A small camera drone needs a cover that also carries its camera. Measure from the centre of the cover's underside: x right, y rear, z up.

- Four M2 screws come up from below, 18.03 mm from the centre on both axes, with 4 mm hexagon nuts on top. Vibration must not loosen the nuts, and the screws should stay in the cover during assembly.
- The cover rests on a flat plate, or on rubber grommets at the screws.
- Camera: 14 mm wide, 14 x 14 mm from the side, one M2 screw in each side, looking toward -y and tilting up 15 to 30 degrees. Its screw heads need shelter.
- An antenna or battery lead leaves at the rear.
- Propeller discs of 40 mm diameter turn about (±26.5, ±26.5) mm, at any height.
- Load: 22 N down on the top in a crash.
- The shop moulds plastics but prints only rigid ones. It makes 400 drones a year, with one cover each.

A soft cover gives in a crash and can lock its own nuts, so I choose TPU, moulded since the printers can't run it. The nuts sink 0.2 mm into 2.2 mm thick ears and lobes, whose spring holds them; 1.85 mm holes grip the screws.

The hood is 18 mm wide, and its skirt corners stay 1.5 mm outside the propeller discs. The camera seat is 14.4 mm wide between 1.8 mm walls, which the side screws draw in. Cheeks raised by 2 mm surround the screw heads. On the lower pivot, 13 mm up, the camera's front enters the window, which is therefore 14.1 mm wide. At 30 degrees the window's round top may press on its corners. A second pivot at 19 mm suits smaller cameras. The rear hole is 10 mm.

Left and right mould halves form cheeks and recesses. A loose core forms the room, whose side walls open downward by 0.5 degrees so that it draws out.

CAD program (build123d, mm):

```python
"""Canopy."""

from math import asin, cos, degrees, radians, sin, sqrt, tan
from build123d import *

BOARD_SQUARE = 25.5
STACK_RADIUS = BOARD_SQUARE / sqrt(2)
STACK_COUNT = 4
M2_CLEARANCE = 2.2
M2_GRIP = 1.85  # the soft ears grip the screws, so that they neither drop out nor turn by themselves
LEAD_IN = 0.3  # chamfer where a screw enters from below
LEAD_IN_ANGLE = 90
TAB_RADIUS = 3
EAR_THICKNESS = 2.2
EAR_SWEEP = 9.5
HOOD_WIDTH = 18
HOOD_HEIGHT = 27
HOOD_WALL = 1.5
HOOD_EDGE_RADIUS = 3.2
HOOD_BACK = 13.2  # the back mirrors the front's skirt and lobe
HOOD_BROW = -0.2
HOOD_BELLY = (-9.7, 12.8)
BELLY_RADIUS = 30
BROW_RADIUS = 7
NAPE_RADIUS = 9
SKIRT_TOE = 17.2
SKIRT_ANGLE = 45
SKIRT_FRONT_HEIGHT = 4.6
SKIRT_RADIUS = 6
TOE_LAND = 0.6  # the skirt ends in an upright edge, which doesn't tear
TOE_CORNER_RADIUS = 4
CAMERA_SEAT = 14.4  # for a 14 mm nano camera, whose two M2 side screws draw the walls against it
CAMERA_PIVOTS = [(1.2, 19), (-0.6, 13)]
ROOM_EDGE_RADIUS = 2
ROOM_DRAFT = 0.5  # the room's side walls open out downward from the upper pivot
WINDOW_WIDTH = 14.1
WINDOW_LENGTH = 25
WINDOW_MIDDLE = (-7.1, 16)
WINDOW_LEAN = 24
WINDOW_DEPTH = 6
WINDOW_EDGE_RADIUS = 0.4
REAR_HOLE = 10
REAR_HOLE_HEIGHT = 11
CHEEK_WIDTH = 22
CHEEK_CORNERS = [CAMERA_PIVOTS[0], (-5.4, 4.8), (0, 11.5)]  # centres of its three rounds
CHEEK_RADIUS = 5.2
RECESS_CORNERS = [CHEEK_CORNERS[0], (-4.7, 6.3), CHEEK_CORNERS[2]]
RECESS_RADIUS = 3.5
CHEEK_BLEND = 1.5
CHEEK_EDGE_RADIUS = 0.4
RECESS_FLOOR_RADIUS = 0.8
EAR_ROOT_RADIUS = 3
EAR_CHEEK_BLEND = 3
EAR_CHEEK_END = 7.5  # from the middle to where the ear's front flank has run out into the cheek
LOBE_RADIUS = 2.8
LOBE_SPAN = 13
LOBE_SECTIONS = [(0, 40), (TOE_LAND, 40), (3.8, 0)]  # height, and the angle at which the flanks leave the round nose
LOBE_SINK = 0.3  # the flanks end this far inside the skirt
LOBE_ROOT_RADIUS = 3
BLEND_SINK = 0.1  # a blend ends this far inside the wall that it runs into


def heading(angle):
    return Vector(cos(radians(angle)), sin(radians(angle)))


def nearest(shapes, point):
    return shapes.sort_by_distance(Vector(point))[0]


def from_below(points, z=0):
    return [Location((p.X, p.Y, z), (180, 0, 0)) for p in points]


STACK_HOLES = [heading(360 / STACK_COUNT * k) * STACK_RADIUS for k in range(STACK_COUNT)]


def ear_outline(root):
    """Two round ears on the side screws, which sweep out until they are root from the middle."""
    sweep = degrees(asin((STACK_RADIUS - root) / EAR_SWEEP))
    with BuildSketch() as outline:
        with BuildLine():
            end = CenterArc((STACK_RADIUS, 0), TAB_RADIUS, 0, 90)
            flank = CenterArc((STACK_RADIUS, TAB_RADIUS + EAR_SWEEP), EAR_SWEEP, -90, -sweep)
            Polyline(flank @ 1, (0, (flank @ 1).Y), (0, 0), end @ 0)
        make_face()
        mirror(about=Plane.XZ)
        mirror(about=Plane.YZ)
    return outline.sketch


def skirt_y(z):
    return SKIRT_TOE - z / tan(radians(SKIRT_ANGLE))


def hood(width, edge_radius, wall=0):
    """The hood with its flared skirts, or with wall the room inside it. It runs on below the underside."""
    below = -2 * HOOD_EDGE_RADIUS
    bends = [
        ((HOOD_BACK, (SKIRT_TOE - HOOD_BACK) * tan(radians(SKIRT_ANGLE))), SKIRT_RADIUS),
        ((HOOD_BACK, HOOD_HEIGHT), NAPE_RADIUS),
        ((HOOD_BROW, HOOD_HEIGHT), BROW_RADIUS),
        (HOOD_BELLY, BELLY_RADIUS),
        ((-skirt_y(SKIRT_FRONT_HEIGHT), SKIRT_FRONT_HEIGHT), SKIRT_RADIUS),
    ]
    with BuildPart() as body:
        with BuildSketch(Plane.YZ) as side:
            Polygon((skirt_y(below), below), *(place for place, _ in bends), (-skirt_y(below), below), align=None)
            for place, radius in bends:
                fillet(nearest(side.vertices(), place), radius)
            if wall:
                offset(amount=-wall)
        extrude(amount=width / 2, both=True)
        if wall:
            draft(body.faces().filter_by(Axis.X), Plane.XY.offset(CAMERA_PIVOTS[0][1]), ROOM_DRAFT)
        sole, across = body.faces().sort_by(Axis.Z)[0], body.faces().sort_by(Axis.X)
        fillet([e for e in across[0].edges() + across[-1].edges() if e not in sole.edges()], edge_radius)
    return body.part


def rounded_triangle(corners, radius):
    with BuildSketch() as outline:
        Polygon(*corners, align=None)
        offset(amount=radius)
    return outline.sketch


def cheek_recesses():
    """The long hollows that shelter the heads of the camera's screws."""
    with BuildPart() as recesses:
        extrude(Plane.YZ.offset(HOOD_WIDTH / 2) * rounded_triangle(RECESS_CORNERS, RECESS_RADIUS), CHEEK_WIDTH - HOOD_WIDTH, dir=(1, 0, 0))
        fillet(recesses.faces().sort_by(Axis.X)[0].edges(), RECESS_FLOOR_RADIUS)
        mirror(about=Plane.YZ)
    return recesses.part


def canopy_ears():
    """The side ears, with the rounds that lead their top into the hood's wall and their front flank into the cheek."""
    root, cheek, tip = HOOD_WIDTH / 2 - BLEND_SINK, CHEEK_WIDTH / 2 - BLEND_SINK, STACK_RADIUS + 2 * TAB_RADIUS
    with BuildSketch() as plan:
        add(ear_outline(root - BLEND_SINK))
        Rectangle(2 * cheek, EAR_CHEEK_END, align=(Align.CENTER, Align.MAX))
        fillet([nearest(plan.vertices(), (x, -TAB_RADIUS)) for x in (cheek, -cheek)], EAR_CHEEK_BLEND)
    with BuildPart() as ears:
        with BuildSketch(Plane.XZ) as section:
            Rectangle(2 * tip, EAR_THICKNESS, align=(Align.CENTER, Align.MIN))
            Rectangle(2 * root, EAR_THICKNESS + 2 * EAR_ROOT_RADIUS, align=(Align.CENTER, Align.MIN))
            fillet([nearest(section.vertices(), (x, EAR_THICKNESS)) for x in (root, -root)], EAR_ROOT_RADIUS)
        extrude(amount=SKIRT_TOE, both=True)
        extrude(plan.sketch, EAR_THICKNESS + EAR_ROOT_RADIUS, dir=(0, 0, 1), mode=Mode.INTERSECT)
        add(cheek_recesses(), mode=Mode.SUBTRACT)
    return ears.part


def canopy_lobes():
    """The front and rear lobes: a flat seat for the nut, whose flanks and back run out into the skirt."""
    top, tip = 2 * LOBE_SECTIONS[-1][0], STACK_RADIUS + 2 * LOBE_RADIUS
    corner = (skirt_y(EAR_THICKNESS) - BLEND_SINK, EAR_THICKNESS)
    with BuildPart() as lobes:
        for z, leave in LOBE_SECTIONS:
            with BuildSketch(Plane.XY.offset(z)):
                with BuildLine():
                    nose = CenterArc((0, STACK_RADIUS), LOBE_RADIUS, leave, 180 - 2 * leave)
                    flank = TangentArc(nose @ 1, (-LOBE_SPAN / 2, skirt_y(max(z, TOE_LAND)) - LOBE_SINK), tangent=nose % 1)
                    mirror(flank, about=Plane.YZ)
                    Polyline(flank @ 1, (0, 0), (LOBE_SPAN / 2, (flank @ 1).Y))
                make_face()
        loft(ruled=True)
        with BuildSketch(Plane.YZ) as seat:
            Polygon(corner, (tip, EAR_THICKNESS), (tip, top), (skirt_y(top) - BLEND_SINK, top), align=None)
            fillet(nearest(seat.vertices(), corner), LOBE_ROOT_RADIUS)
        extrude(amount=LOBE_SPAN, both=True, mode=Mode.SUBTRACT)
        mirror(about=Plane.XZ)
    return lobes.part


front = Plane((0, *WINDOW_MIDDLE), x_dir=(1, 0, 0), z_dir=(0, -cos(radians(WINDOW_LEAN)), sin(radians(WINDOW_LEAN))))
with BuildPart() as canopy:
    # Hood, with a raised cheek on each side
    add(hood(HOOD_WIDTH, HOOD_EDGE_RADIUS))
    extrude(Plane.YZ * rounded_triangle(CHEEK_CORNERS, CHEEK_RADIUS), CHEEK_WIDTH / 2, both=True)
    fillet(canopy.edges(Select.NEW), CHEEK_BLEND)
    add(cheek_recesses(), mode=Mode.SUBTRACT)
    across = canopy.faces().sort_by(Axis.X)
    fillet(across[0].edges() + across[-1].edges(), CHEEK_EDGE_RADIUS)
    # Window for the lens, square to the sloping front
    with BuildSketch(front):
        SlotOverall(WINDOW_LENGTH, WINDOW_WIDTH, rotation=90)
    extrude(amount=WINDOW_DEPTH, both=True, mode=Mode.SUBTRACT)
    fillet(canopy.edges(Select.NEW), WINDOW_EDGE_RADIUS)
    split(bisect_by=Plane.XY)
    # Flange: the skirt's blunt toe, the ears and the lobes
    with BuildSketch():
        Rectangle(HOOD_WIDTH + 2 * BLEND_SINK, 2 * STACK_RADIUS)
        RectangleRounded(HOOD_WIDTH + 2 * BLEND_SINK, 2 * skirt_y(TOE_LAND), TOE_CORNER_RADIUS, mode=Mode.SUBTRACT)
    extrude(amount=EAR_THICKNESS, mode=Mode.SUBTRACT)
    add(canopy_ears())
    add(canopy_lobes())
    # Room for the camera, and its two pivots
    add(hood(CAMERA_SEAT, ROOM_EDGE_RADIUS, HOOD_WALL), mode=Mode.SUBTRACT)
    with BuildSketch(Plane.YZ):
        with Locations(CAMERA_PIVOTS):
            Circle(M2_CLEARANCE / 2)
    extrude(amount=CHEEK_WIDTH / 2, both=True, mode=Mode.SUBTRACT)
    # Way out for the antenna and the battery lead
    with BuildSketch(Plane.XZ):
        with Locations((0, REAR_HOLE_HEIGHT)):
            Circle(REAR_HOLE / 2)
    extrude(amount=-SKIRT_TOE, mode=Mode.SUBTRACT)
    with Locations(from_below(STACK_HOLES)):
        CounterSinkHole(M2_GRIP / 2, M2_GRIP / 2 + LEAD_IN, counter_sink_angle=LEAD_IN_ANGLE)

result = canopy.part
```
